- Covers the cable tray of a robot's turning turret and carries a cable guard.
- Datum: the waist axis; x forward, y left, in mm. The tray's rim is flat.
- Opening's corners: (20, −100), (20, −68), (−66, −68), (−66, −22), (−42, −16), (−42, 58), (−100, 58), (−100, 138), (−140, 138), (−180, 52), (−180, −12), (−146, −76), (−113, −100). From x = −84 to 10 it runs out to y = −112, where a duct begins.
- M4 threads: (−186, 20), (−160, −65), (−161, 110), (−118, 144), (−95, −106), (25, −84).
- Keep clear: 34 mm bosses at (−36, −44) and (−72, 90); a motor from x = −34, y = 46; a 54 mm cable tube at (0, 0).
- Two cable bundles pass down at (−77.5, −4) and (−77.5, 38), each of two cables up to 10 mm thick, side by side along y. A 6 mm gas hose runs beside the second, at x = −71.
- The guard is held by M4 screws at (−117, −8) and (−117, 42); allow 100 N sideways, 55 mm up.
- Spatter, dust. 1,500 a year.

The outline winds between bosses, motor and cable tube, which a laser cuts as easily as a rectangle. The lid overlaps the opening by 10 to 12 mm where its screws sit, but by only about 5 mm along the inner edges, where the neighbours leave little room. At the duct it ends 1 mm short.

S235 sheet 3 mm thick is chosen because the lid is also a bracket. The guard's moment is 100 N × 55 mm = 5.5 N m, and the sheet must take it without a frame. Two 5.4 mm holes take self-clinching M4 nuts, so the guard can be screwed on from above with the tray closed.

Each cable bundle has a 30 mm hole for a rubber grommet with a 24 mm bore. The holes lie 4 mm forward of the bundles, so that the grommets' rims clear the guard. The cables then reach 11.4 mm from the hole's middle, 0.6 mm inside the bore. Six 4.5 mm holes fit the rim's screws. Powder coating finishes it.

The part in CadQuery (millimetres):

```python
"""Turret lid."""

import cadquery as cq

TRAY_SIDE = -112
# corners (u, v, r) of the outline
TRAY_LID = [(30, TRAY_SIDE + 1, 3), (30, -63, 3), (-61, -63, 5), (-61, -26, 5), (-37, -20, 5), (-37, 63, 5), (-95, 63, 5), (-95, 150, 3),
    (-147, 150, 28), (-192, 55, 28), (-192, -15, 28), (-154, -85, 18), (-120, TRAY_SIDE + 1, 8)]
TRAY_SCREWS = [(-186, 20), (-160, -65), (-161, 110), (-118, 144), (-95, -106), (25, -84)]
CAP_SHEET = 3
CLINCH_HOLE = 5.4  # for a self-clinching nut M4
LOOP_HOLES = [(-73.5, -4), (-73.5, 38)]
GUARD_SCREWS = [(-117, -8), (-117, 42)]

part = cq.Workplane("XY").polyline([(u, v) for u, v, r in TRAY_LID]).close().extrude(CAP_SHEET)
for u, v, r in TRAY_LID:
    part = part.edges(cq.selectors.NearestToPointSelector((u, v, CAP_SHEET / 2))).fillet(r)

for points, d in ((TRAY_SCREWS, 4.5), (LOOP_HOLES, 30), (GUARD_SCREWS, CLINCH_HOLE)):
    part = part.faces(">Z").workplane(origin=(0, 0, 0)).pushPoints(points).hole(d)

result = part
```
